- Side member of a small robot car's frame. It carries two gear motors on its inner face, with a wheel outside each.
- Datum: the beam's middle; x along it, z up, in mm.
- Each motor has a 4 mm peg, 2 long, at (±45.5, 0), and two M3 screws at (±36, ±8.75).
- Wheel hubs, 8 in diameter, turn about (±56.5, 0) and reach 3 inward past the beam's outer face.
- M4 brackets fasten at (0, 0), (0, −9), (−90, −9) and (81, 0); on the opposite side of the car, x is reversed.
- Straps round the motors' tails almost touch the inner face, and leave 7.4 between them at x = 0.
- The deck's underside is at z = 13.5. End members butt against both ends, 189 apart.
- Pupils add parts with M4 screws on a 9 mm grid.
- Load: 2.5 N at each axle.
- 4,000 a year, for indoor use.

At 4,000 a year, with some sixty holes in each, a moulded ABS beam pays for its tool. The outline has 1° of draft from the middle plane, so it is the same at both faces.

The beam is 21 by 3 grid steps, 189 × 27 mm, and 4 mm thick. Where a motor's screw or peg falls near a grid hole, it replaces that hole: 3.2 mm for the screws, 4.2 mm for the peg. These locate the axle.

Two windows of 14.5 × 10.5 mm pass the hubs with 1.25 mm at the closest. Through a window and its neighbouring holes, 8.1 mm of the height is left. Even there, 2.5 N between brackets at 0 and −90 mm gives about 53 N mm, and well under 1 MPa of bending. Handling, not load, asks for the 4 mm.

At the centre hole the motors leave no room for a spanner on a nut. A hexagon pocket, 7.2 mm across flats and 2 mm deep, takes a thin M4 nut flush to within 0.2 mm and keeps it from turning.

CAD program (FreeCAD, mm):

```python
"""Long beam. z points to the wheels."""

import math
import FreeCAD as App
import Part
from FreeCAD import Vector

SIDES = (-1, 1)
GRID = 9
GRID_HOLE = 4.2  # M4 clearance
LEAD_IN = 0.3
BEAM_ROWS = 3
LONG_COLUMNS = 21
BEAM_H, BEAM_T = BEAM_ROWS * GRID, 4
BEAM_CORNER, BEAM_EDGE, BEAM_DRAFT = 1.5, 0.6, 1
WINDOW = 10.5
LONG_WINDOW_AT, LONG_WINDOW_L = 6.5 * GRID, 14.5  # passes the wheel's hub
MOTOR_BOLT_HOLE = 3.2  # the long beam's holes at the TT gear motor's screws and peg have the motor's spacing, and locate it
NUT_POCKET = (7.2, 2)  # across flats and deep, for an ISO 4035 M4 nut that lies flush between the motors' tails
PEG_X = -11
MOTOR_HOLE_X, MOTOR_HOLE_PITCH = 20.5, 17.5
MOTOR_SCREW_X = 4 * GRID
AXLE_X = MOTOR_SCREW_X + MOTOR_HOLE_X


def corners(x, y):
    return [(a * x, b * y) for a in SIDES for b in SIDES]


def posts(d, zs, places=((0, 0),)):
    """Upright cylinders between two heights."""
    return [Part.makeCylinder(d / 2, abs(zs[1] - zs[0]), Vector(x, y, min(zs))) for x, y in places]


def span(size):
    return -size / 2, size / 2


def rounded_rectangle(length, width, radius, z):
    """Wire centred on the z axis."""
    x, y = length / 2 - radius, width / 2 - radius
    centres = [(x, y), (-x, y), (-x, -y), (x, -y)]
    arcs = [
        Part.makeCircle(radius, Vector(cx, cy, z), Vector(0, 0, 1), 90 * i, 90 * (i + 1))
        for i, (cx, cy) in enumerate(centres)
    ]
    edges = []
    for i, arc in enumerate(arcs):
        following = arcs[(i + 1) % 4]
        edges += [arc, Part.makeLine(arc.Vertexes[-1].Point, following.Vertexes[0].Point)]
    return Part.Wire(edges)


def drafted_block(length, width, radius, draft):
    """Block of the beam's thickness, with its given size at mid height; a positive draft narrows it to both ends."""
    inset = BEAM_T / 2 * math.tan(math.radians(draft))
    wires = [
        rounded_rectangle(length - 2 * d, width - 2 * d, radius - d, z)
        for z, d in ((-BEAM_T / 2, inset), (0, 0), (BEAM_T / 2, inset))
    ]
    return Part.makeLoft(wires, True, True)


def beam(columns, window_at, window_l, fixings=()):
    """Each fixing, given as diameter and place, stands for the nearest hole of the grid."""
    windows = [(side * window_at, 0) for side in SIDES]
    grid = [((i - (columns - 1) / 2) * GRID, (k - (BEAM_ROWS - 1) / 2) * GRID) for i in range(columns) for k in range(BEAM_ROWS)]
    holes = [(x, y) for x, y in grid if (y or abs(abs(x) - window_at) > window_l / 2) and all(math.dist((x, y), at) > GRID / 2 for _, at in fixings)]

    part = drafted_block(columns * GRID, BEAM_H, BEAM_CORNER, BEAM_DRAFT)
    rims = [e for e in part.Edges if abs(abs(e.CenterOfMass.z) - BEAM_T / 2) < 1e-4]
    part = part.makeFillet(BEAM_EDGE, rims)

    window = drafted_block(window_l, WINDOW, 0.5, -BEAM_DRAFT)
    tools = [window.translated(Vector(x, y, 0)) for x, y in windows]
    tools += posts(GRID_HOLE, span(BEAM_T), holes)
    for d, at in fixings:
        tools += posts(d, span(BEAM_T), [at])
    part = part.cut(tools)

    circles = [e for e in part.Edges if isinstance(e.Curve, Part.Circle) and e.isClosed()]
    return part.makeChamfer(LEAD_IN, circles)


def hexagon(across_flats, z):
    """Wire with flats towards -x and +x."""
    r = across_flats / 2 / math.cos(math.radians(30))
    angles = [math.radians(30 + 60 * i) for i in range(6)]
    points = [Vector(r * math.cos(a), r * math.sin(a), z) for a in angles]
    return Part.makePolygon(points + points[:1])


bolts = [(MOTOR_BOLT_HOLE, at) for at in corners(MOTOR_SCREW_X, MOTOR_HOLE_PITCH / 2)]
pegs = [(GRID_HOLE, (side * (AXLE_X + PEG_X), 0)) for side in SIDES]
flats, depth = NUT_POCKET

part = beam(LONG_COLUMNS, LONG_WINDOW_AT, LONG_WINDOW_L, bolts + pegs)
mouth_flats = flats + 2 * depth * math.tan(math.radians(BEAM_DRAFT))
pocket = Part.makeLoft([hexagon(flats, depth - BEAM_T / 2), hexagon(mouth_flats, -BEAM_T / 2)], True, True)
part = part.cut(pocket)
mouth = [
    e for e in part.Edges
    if abs(e.CenterOfMass.z + BEAM_T / 2) < 1e-4 and math.hypot(e.CenterOfMass.x, e.CenterOfMass.y) < flats
]
part = part.makeChamfer(LEAD_IN, mouth)

result = part
Part.show(result)
```
